Function: join a levelling blade to the carriage that lifts it. One arm on each side carries the blade's lower bolt.

Datum: front face of the carriage plate, and the underside of a horizontal rib that lies on the arm and is welded to it.

- Bolt: M20, lying across, 137.4 mm ahead of the face and 290 mm below the rib.
- The carriage plate can be welded to from the rib down to 250 mm below it.
- The blade's own plate, 12.7 mm thick, is clamped against the arm's outer side over a shim.
- The blade's rear beams begin 196 mm ahead of the face.
- Load at the bolt: up to 22 kN toward the carriage, when the whole push lands 860 mm off the blade's centre, and about 1.5 kN of weight.
- Soil, water and shocks. The blade comes off for service.
- 200 a year.

The bolt sits 40 mm lower than the carriage plate reaches, so the arm has to lead the push both back and up. A flat plate on edge does this. It is laser-cut from 12.7 mm S355, welded along 244 mm of the carriage face and along the rib.

Its lower edge slopes down to an eye around the bolt. The hole is 22 mm, drilled in a jig after welding, with 22 mm of plate ahead of it and below. The nose ends 170 mm from the face, clear of the blade's beams.

A window of 46 x 150 mm takes out 0.65 kg and leaves a strip of 70 mm above it and at least 53 mm below. The push runs level through the bolt and passes 52 mm below the middle of the lower strip's narrowest section, so it bends the strip as well as pressing it. Taken alone, that strip sees about 25 MPa of compression and, with the weight, 220 MPa of bending at its narrowest section, still below the steel's 355.

The arm is powder coated except on the bolted faces, where paint would settle and loosen the joint.

The part in CadQuery (millimetres):

```python
"""Hitch arm.

x is forward and z up, measured from the tractor's origin on the floor: the carriage plate's front face lies at x = 962.63
and the rib's underside at z = 585. y = 0 is the middle of the arm's thickness.
"""

import cadquery as cq

PL6 = 6.35
PL13 = 12.7
PL16 = 15.88
CLEAR = {3: 3.4, 4: 4.5, 5: 5.5, 6: 6.6, 8: 9, 10: 11, 12: 13.5, 16: 17.5, 20: 22}  # clearance holes
HULL_FRONT = 940
THRUST_GAP = 0.4
CARRIAGE_X, CARRIAGE_FOOT = HULL_FRONT + THRUST_GAP + PL6, 335
CARRIAGE_FACE = CARRIAGE_X + PL16
HITCH_X = 1100
HITCH_Z = (295, 585)
HITCH_D = 20
HITCH_EYE = 33

low, high = HITCH_Z
front = HITCH_X + HITCH_EYE

window = (
    cq.Workplane("XZ")
    .center(CARRIAGE_FACE + 66, (low + high) / 2)
    .rect(46, 150)
    .extrude(PL13 / 2, both=True)
    .edges("|Y")
    .fillet(22)
)
hole = (
    cq.Workplane("XZ")
    .center(HITCH_X, low)
    .circle(CLEAR[HITCH_D] / 2)
    .extrude(PL13 / 2, both=True)
)

part = (
    cq.Workplane("XZ")
    .polyline([
        (CARRIAGE_FACE, CARRIAGE_FOOT + 6),
        (HITCH_X - 25, low - HITCH_EYE),
        (front, low - HITCH_EYE),
        (front, low + HITCH_EYE),
        (HITCH_X - 25, high),
        (CARRIAGE_FACE, high),
    ])
    .close()
    .extrude(PL13 / 2, both=True)
    .edges("|Y and (<Z or >X)")
    .fillet(30)
    .cut(window)
    .cut(hole)
)

result = part
```
